A satellite antenna must stand clear of the metal on each front arm of a spraying drone, with its seat at least 60 mm above the arm.

Below, the arm is a 54 mm tube with a 12.5 mm hole in its crown. Under the hole is a rib tapped M12 x 1, whose thread ends 14 mm below the crown. A raised strip 4 mm high runs along the crown, starting 14 mm outboard of the hole's centre.

Above, the antenna has an M12 x 1 stud 8 mm long, a 20 mm base and a height of 39 mm. Its 3 mm lead goes down into the arm. Rotor tips pass 103 mm outboard of the hole's centre.

The antenna weighs only 18 g, so size for a careless hand: 50 N sideways at its top. It is hosed down daily. 2,000 a year.

Everything here is round and on one axis, so the mast is turned from 6061 bar and anodised.

It stands 67 mm above the arm. The M12 x 1 stud below is 14 mm long, to use the rib's full thread, with a relief under the foot so that it screws down fully. The top is tapped M12 x 1 for the antenna, and a 7 mm bore passes the lead.

The foot is 24 mm across, which leaves 2 mm to the raised strip. Above the strip the body widens to 28 mm.

The weakest section is the relief, 10.5 mm outside and 7 mm inside. A 50 N knock 106 mm up gives 5.3 N m, or 58 MPa there even if the foot gave no support. The small M3 thread in the side at 32 mm is the one feature off the axis, and it holds neither the antenna nor the lead. Leave it and its screw out before the mast is made: they only add a cross-drilling and a tapping to each piece.

The part in FreeCAD (millimetres):

```python
"""Antenna mast."""

import FreeCAD as App
import Part
from FreeCAD import Vector

STUB_D = 54
FLANGE_RIB_Z = 13
MAST_STUD, MAST_FOOT, MAST_D, MAST_STEP, MAST_H, MAST_BORE = 12, 24, 28, 21, 67, 7
MAST_REACH, MAST_SCREW_Z = STUB_D / 2 - FLANGE_RIB_Z, 32
GNSS_STUD = 12
PITCH = {3: 0.5, 4: 0.7, 5: 0.8, 6: 1, 8: 1.25}
X = Vector(1, 0, 0)
Z = Vector(0, 0, 1)


def turned(profile, at=Vector(0, 0, 0), along=Z):
    """A body of revolution through (diameter, station)."""
    parts = []
    for (d1, s1), (d2, s2) in zip(profile, profile[1:]):
        if s1 == s2:
            continue
        base = at + along * s1
        if d1 == d2:
            parts.append(Part.makeCylinder(d1 / 2, s2 - s1, base, along))
        else:
            parts.append(Part.makeCone(d1 / 2, d2 / 2, s2 - s1, base, along))
    return parts[0].multiFuse(parts[1:]).removeSplitter()


def tapped(at, along, size, length, pitch=None):
    """A drilled hole with its point, and the thread at the major diameter."""
    pitch = pitch or PITCH[size]
    d = round(size - pitch, 1)
    depth = length + 3 * pitch
    # starts 1 mm outside the part
    return turned([(size, -1), (size, length), (d, length), (d, depth), (0, depth + 0.3 * d)], at, along)


MAST_RELIEF = (MAST_STUD - 1.5, -2, 0)
root, start, end = MAST_RELIEF
MAST_OUTSIDE = [
    (MAST_STUD - 1.4, -MAST_REACH),
    (MAST_STUD, 0.7 - MAST_REACH),
    (MAST_STUD, start),
    (root, start),
    (root, end),
    (MAST_FOOT, end),
    (MAST_FOOT, MAST_STEP - 2),
    (MAST_D, MAST_STEP),
    (MAST_D, MAST_H - 1),
    (MAST_D - 2, MAST_H),
]
MAST_SOCKET = tapped(Vector(0, 0, MAST_H), -Z, GNSS_STUD, 10, 1)
MAST_SCREW = tapped(Vector(MAST_D / 2, 0, MAST_SCREW_Z), -X, 3, 6)

mast = turned(MAST_OUTSIDE)
mast = mast.cut(Part.makeCylinder(MAST_BORE / 2, MAST_REACH + MAST_H, Vector(0, 0, -MAST_REACH)))
mast = mast.cut(MAST_SOCKET)
mast = mast.cut(MAST_SCREW)

result = mast
Part.show(result)
```
